One finger on this lever must unplug a hard drive and draw it home again. The plug takes 45 N over 4.3 mm; the finger should need 30 N at most. 16,000 a year, flame-retardant. Datum: the upright 2 mm pivot pin at mid-height; x right, y rearward, mm.

- Tray front: eyes 21 apart on the pin; wall from y 3.8 to 6.8; screw bosses, 6 across, at x 15 and 62, reaching forward to y −3.2. A notch from x 71.3 to 74.5, above z 0.5, offers its left edge for latching. The finger recess starts at x 73.9. At 60° open, a stop waits for the lever's tail, which has a notch 11 high.
- Bay wall: face at x −4.2 ±0.3, 1.9 thick, front edge y −3.2. Its slot starts at y −1.2, is 8 long and 12 high.
- Height 26, front face at y −6.2.

A bay's cooling air, 1.15 l/s, enters mostly through the lever.

Toe, hook, heel and catch in one piece call for moulding, in PC-ABS V0 with two slides.

The toe's tip lies 5.7 mm from the pin. At 60° it stands 1.2 mm behind the pin, so it has pushed the tray 3.2 + 1.2 = 4.4 mm off the wall's edge, barely past the plug after 0.07 of pin play. With the finger about 70 mm out, 45 N needs 45 x 5.7 / 70 = 3.7 N.

The hook reaches 5.6 mm, or 1.4 into the slot, and stays within the wall's thickness. Shut, it has 0.05 mm of play. The heel behind it meets the stop.

The catch is an arm 1.6 mm thick with a 0.8 barb, 11.8 mm from its root. Bending strains it by 1.5 x 1.6 x 0.8 / 11.8² = 1.4%, close to what I allow. Its release force needs a test.

The body is a shell, 1.8 mm thick in front and at the pivot's end, 1.6 above and below, and hollow over the bosses. Its 110 slots give 416 mm2 for air.

The part in FreeCAD (millimetres):

```python
"""Lever. About its pivot."""

import FreeCAD as App
import Part
from FreeCAD import Vector
from math import cos, radians, sin, tan

DRAFT = 0.6
LATCH_SLOT_Y = (2, 10)
TRAY_H = 26
FACE_Y, WALL_Y, BACK_Y = -3, 7, 10
PIVOT_X = -48
PIVOT_Y = 3.2
PIN_D = 2
KNUCKLE_R = 3.6
EYE_T = 2.5
PIN_BORE = PIN_D + 0.15
LEVER_X, LEVER_WALL, NECK = (-44.2, 25.6), 1.8, 4.4
VENT = (3, 1.4)
VENT_PITCH = (3.23, 3.84)
LEVER_VENTS_X = -39.8
TOE_R, TOE_ANGLE, TOE_ROOT = 5.7, 228, (-2.2, -2.1)
HOOK_L, HOOK_Y, HOOK_H = 5.6, LATCH_SLOT_Y[0] - PIVOT_Y + 0.05, 10
HEEL = [(-0.6, 9.4), (2.5, 2.5)]  # the face that stops the open lever
CATCH_X, CATCH_T, CATCH_Z, BARB = 23.3, 1.6, (1.5, 9.5), 0.8
RIB_END_X = 19.3
RIB_DRAFT = 5


def drafted_block(x, z, y_start, y_end, draft=DRAFT):
    """Block with its full x and z spans at y_start, narrowing towards y_end."""
    d = abs(y_end - y_start) * tan(radians(draft))
    low, high = (0, d) if y_end > y_start else (d, 0)
    return Part.makeWedge(
        x[0] + low, min(y_start, y_end), z[0] + low, z[0] + high, x[0] + high,
        x[1] - low, max(y_start, y_end), z[1] - low, z[1] - high, x[1] - high)


def prism(points, z, height):
    """Closed outline in x and y, extruded up from z."""
    outline = [Vector(x, y, z) for x, y in points]
    return Part.Face(Part.makePolygon(outline + outline[:1])).extrude(Vector(0, 0, height))


def vent_field(first, columns, rows):
    """Staggered oblong vents: long and short columns in turn."""
    return [(first + i * VENT_PITCH[0], (j - (rows - i % 2 - 1) / 2) * VENT_PITCH[1])
            for i in range(columns) for j in range(rows - i % 2)]


def polar(r, angle):
    return r * cos(radians(angle)), r * sin(radians(angle))


x0, x1, catch, rib_end = (x - PIVOT_X for x in (*LEVER_X, CATCH_X, RIB_END_X))
face, wall, back = (y - PIVOT_Y for y in (FACE_Y, WALL_Y, BACK_Y))
inside = face + LEVER_WALL

# the hook that draws the tray in, and the heel behind it
tail = prism(
    [(-HOOK_L, HOOK_Y), (0, HOOK_Y), *HEEL[::-1], (-3.4, HEEL[0][1]),
     (-KNUCKLE_R, 2.9), (-HOOK_L, 0.9)],
    -HOOK_H / 2, HOOK_H,
).common(drafted_block((-TRAY_H / 2, TRAY_H / 2), (-HOOK_H / 2, HOOK_H / 2),
                       HOOK_Y, HOOK_Y + TRAY_H))

tray_z = (-TRAY_H / 2, TRAY_H / 2)
lever = drafted_block((x0, x1), tray_z, 0, face).fuse(
    drafted_block((x0, x1), tray_z, 0, wall))
# hollow back
hollow_l = x1 - x0 - LEVER_WALL
hollow_h = TRAY_H - 2 * LEVER_WALL + 0.4
lever = lever.cut(drafted_block((x1 - hollow_l, x1 + hollow_l), (-hollow_h / 2, hollow_h / 2),
                                wall, inside))
# the ribs end short of the fingertip
lever = lever.cut(drafted_block((rib_end, 2 * x1 - rib_end), (-TRAY_H, TRAY_H),
                                wall, inside, RIB_DRAFT))

vent_r = VENT[1] / 2
vent_x = VENT[0] / 2 - vent_r
vent = Part.Face(Part.Wire([
    Part.LineSegment(Vector(-vent_x, inside, vent_r), Vector(vent_x, inside, vent_r)).toShape(),
    Part.Arc(Vector(vent_x, inside, vent_r), Vector(vent_x + vent_r, inside, 0),
             Vector(vent_x, inside, -vent_r)).toShape(),
    Part.LineSegment(Vector(vent_x, inside, -vent_r), Vector(-vent_x, inside, -vent_r)).toShape(),
    Part.Arc(Vector(-vent_x, inside, -vent_r), Vector(-vent_x - vent_r, inside, 0),
             Vector(-vent_x, inside, vent_r)).toShape(),
])).extrude(Vector(0, -LEVER_WALL, 0))
lever = lever.cut([vent.translated(Vector(x, 0, z))
                   for x, z in vent_field(LEVER_VENTS_X - PIVOT_X, 20, 6)])

# Knuckle, with the toe that prises the tray out
knuckle_h = TRAY_H - 2 * (EYE_T + 0.15)
knuckle_z = -knuckle_h / 2
toe_start = Vector(*polar(TOE_R, TOE_ANGLE + 12), knuckle_z)
toe_end = Vector(*polar(KNUCKLE_R - 0.1, 330), knuckle_z)
toe_arc = Part.Arc(toe_start, Vector(*polar(KNUCKLE_R + 1, 282), knuckle_z), toe_end).toShape()
toe_lines = Part.makePolygon([
    toe_end,
    Vector(*TOE_ROOT, knuckle_z),
    Vector(*polar(TOE_R, TOE_ANGLE), knuckle_z),
    toe_start,
])
toe = Part.Face(Part.Wire([toe_arc, *toe_lines.Edges])).extrude(Vector(0, 0, knuckle_h))
neck = Part.makeBox(3, NECK, knuckle_h, Vector(x0 - 2, -NECK / 2, knuckle_z))
knuckle = Part.makeCylinder(KNUCKLE_R, knuckle_h, Vector(0, 0, knuckle_z)).fuse(toe).fuse(neck)
pin = Part.makeCylinder(PIN_BORE / 2, TRAY_H, Vector(0, 0, -TRAY_H / 2))
lever = lever.fuse(knuckle).fuse(tail).cut(pin)

# Snap catch: steep ramp to let go, gentle ramp to go on
lever = lever.fuse(drafted_block((catch, catch + CATCH_T), CATCH_Z, inside, back + 2.6))
lever = lever.fuse(prism(
    [(catch + 0.3, back - 0.2), (catch + 0.3, back + 2.6), (catch - BARB, back + 0.8),
     (catch - BARB, back + 0.45)],
    CATCH_Z[0] + 0.3, CATCH_Z[1] - CATCH_Z[0] - 0.6,
))

result = lever.removeSplitter()
Part.show(result)
```
